Wanted: the partition between two bays of a module cage, which also carries load into the board. The bays leave it 0.25 mm of width. Datum: y = 0 at the mouth, z = 0 2.05 under the board's face.
- Roof, z 11.5 to 11.75: slots 0.55 wide for 1.5-long tabs at y 7.1, 19.3, 21.1, 37.7, 39.5; a 0.30 slot at y 2.5. Up to 0.3 may stand above the roof.
- Floor, z 2.30 to 2.55, ending at y 33.9: 0.30 slots, 1.6 long, at y 2.5, 8.5, 14, 18, 28.5; 0.45 slots, 2.2 long, at y 11.3, 21.3, 31.3, for the way down to the board.
- Rear wall, y 48.8 to 49.05: slot up to z 4.3.
- An ejector strip, 0.23 thick, stands against that wall from z 4.22 up and must stay there.
- Board: 1.05 plated holes at y 11.3, 21.3, 31.3, 41.3, under film to z 2.10.
- Contact strips fold 0.1 into the mouth, to y 0.55.

Loads: 135 N forward from the floor, 320 N downward when pressed in. 400,000 a year.

With 0.25 of width there is room for one flat sheet, so this is nickel silver blanked flat. Its only bends are five roof tabs, folded down once it stands in the cage: three to one side, two to the other. They add 0.25 above the roof.

Five pegs end flush in the floor and take the 135 N with 135 / (5 × 1.5 × 0.25) = 72 MPa of shear. A sixth peg in the roof fixes the bay's width at the mouth. Four needle-eye pins, 1.2 wide for the 1.05 holes, carry the load on into the board. Their 2-wide shoulders stop on the film, and pressing force runs down the plate's own plane.

Behind the floor the plate reaches down to the film, and a tail passes through the rear wall up to z 4.2. Above the tail the rear edge stops at y 48.55, which shuts the ejector strip in with 0.02 to spare. The front corners are cut back 0.2 to clear the contact folds.

The part in CadQuery (millimetres):

```python
"""Divider."""

import cadquery as cq

PORT_H = 8.95
PORT_L = 48.8
T, R = 0.25, 0.3  # the sheet, and the inside bend radius of the cage round it; the tabs' own is TAB_R
BOARD = 2.05  # face of the host board
FLOOR = BOARD + 0.5
CEILING = FLOOR + PORT_H
TOP = CEILING + T
RELIEF, CORNER = 0.3, 0.15
PLAY, GAP = 0.1, 0.15  # clearance between punched edges, and where a bend lies between them
FILM_T = 0.05
SEAT = BOARD + FILM_T
PIN_W, PIN_NECK, PIN_TIP, PIN_BELLY, PIN_BLEND, PIN_R, SHOULDER = 1.2, 0.8, 0.5, (0.7, 1.4), 1, 0.25, 2
EYE_W, EYE_L, EYE_Z = 0.45, 1.2, 1.05
SIDE_EMI = 34.3
DIVIDER_PINS = [11.3 + 10 * k for k in range(4)]
SEAM = 0.02  # between the rear edge and the ejector strip
WALL_END = PORT_L - R
WALL_TOP = CEILING - R
NOTCH_H = 0.7
FLOOR_END = SIDE_EMI - R - T / 2
TAB_W, TAB_REACH, TAB_R = 1.5, 0.75, 0.2
SLOT_R = 0.1
ROOF_TABS = ((7.1, -1), (19.3, -1), (21.1, 1), (37.7, -1), (39.5, 1))  # place, and the side to which it is folded
ROOF_PEGS, FLOOR_PEGS = (2.5,), (2.5, 8.5, 14, 18, 28.5)  # they end flush, and set the bays' width
TAIL_TOP = 4.2
DIVIDER_VENTS, DIVIDER_VENT_D = range(25, 46, 5), 1.5
LAP_ROOM = 0.2
LAP_L = 0.55
KICK_T = 0.23


def patch(u0, u1, v0, v1, r=0):
    """A rectangle of sheet between its edges, in y and z."""
    sheet = cq.Workplane().box(T, u1 - u0, v1 - v0, centered=(True, False, False))
    if r:
        sheet = sheet.edges("|X").fillet(r)
    return sheet.translate((0, u0, v0))


def mirrored(half):
    """An outline from the corners of its right half."""
    return [*half, *[(-u, v) for u, v in reversed(half)]]


def press_pin():
    """Eye-of-needle pin."""
    half = [(PIN_TIP / 2, 0), *[(PIN_W / 2, z) for z in PIN_BELLY], (PIN_NECK / 2, SEAT)]
    belly = cq.selectors.BoxSelector((-T, -PIN_W, PLAY), (T, PIN_W, SEAT - PLAY))
    pin = (
        cq.Workplane("YZ", origin=(-T / 2, 0, 0))
        .polyline(mirrored(half))
        .close()
        .extrude(T)
        .edges("|X")
        .edges(belly)
        .fillet(PIN_BLEND)
        .edges("|X")
        .edges("<Z")
        .fillet(PIN_R)
    )
    eye = cq.Workplane("YZ", origin=(-T, 0, EYE_Z)).slot2D(EYE_L, EYE_W, 90).extrude(2 * T)
    return pin.cut(eye)


def shouldered_pin():
    return press_pin().union(patch(-SHOULDER / 2, SHOULDER / 2, SEAT, FLOOR + NOTCH_H))


def divider_plate():
    """In y and z, without its roof tabs. The front corners clear the springs' laps."""
    plate = (
        patch(0, FLOOR_END, FLOOR + LAP_ROOM, CEILING - LAP_ROOM, CORNER)
        .union(patch(LAP_L + RELIEF, WALL_END - R, FLOOR, CEILING))
        .union(patch(FLOOR_END + GAP, PORT_L - KICK_T - SEAM, SEAT, CEILING, R))
        .union(patch(DIVIDER_PINS[-1], PORT_L + T, SEAT, TAIL_TOP, SLOT_R))
    )
    for pegs, low, high in ((ROOF_PEGS, WALL_TOP, TOP), (FLOOR_PEGS, FLOOR - T, FLOOR + R)):
        for y in pegs:
            plate = plate.union(patch(y - TAB_W / 2, y + TAB_W / 2, low, high, SLOT_R))
    pin = shouldered_pin()
    for y in DIVIDER_PINS:
        plate = plate.union(pin.translate((0, y, 0)))
    vents = (
        cq.Workplane("YZ", origin=(-T, 0, (FLOOR + CEILING) / 2))
        .pushPoints([(y, 0) for y in DIVIDER_VENTS])
        .circle(DIVIDER_VENT_D / 2)
        .extrude(2 * T)
    )
    return plate.cut(vents)


def roof_tab(y, side):
    """A divider's tab goes through the roof, and is folded flat on it."""
    return (
        cq.Workplane("XZ", origin=(0, y + TAB_W / 2, 0))
        .moveTo(-side * T / 2, CEILING)
        .vLine(T - TAB_R)
        .tangentArcPoint((side * (TAB_R + T), TAB_R + T))
        .hLine(side * TAB_REACH)
        .vLine(-T)
        .hLine(-side * TAB_REACH)
        .tangentArcPoint((-side * TAB_R, -TAB_R))
        .vLine(TAB_R - T)
        .close()
        .extrude(TAB_W)
    )


divider = divider_plate()
for y, side in ROOF_TABS:
    divider = divider.union(roof_tab(y, side))

result = divider
```
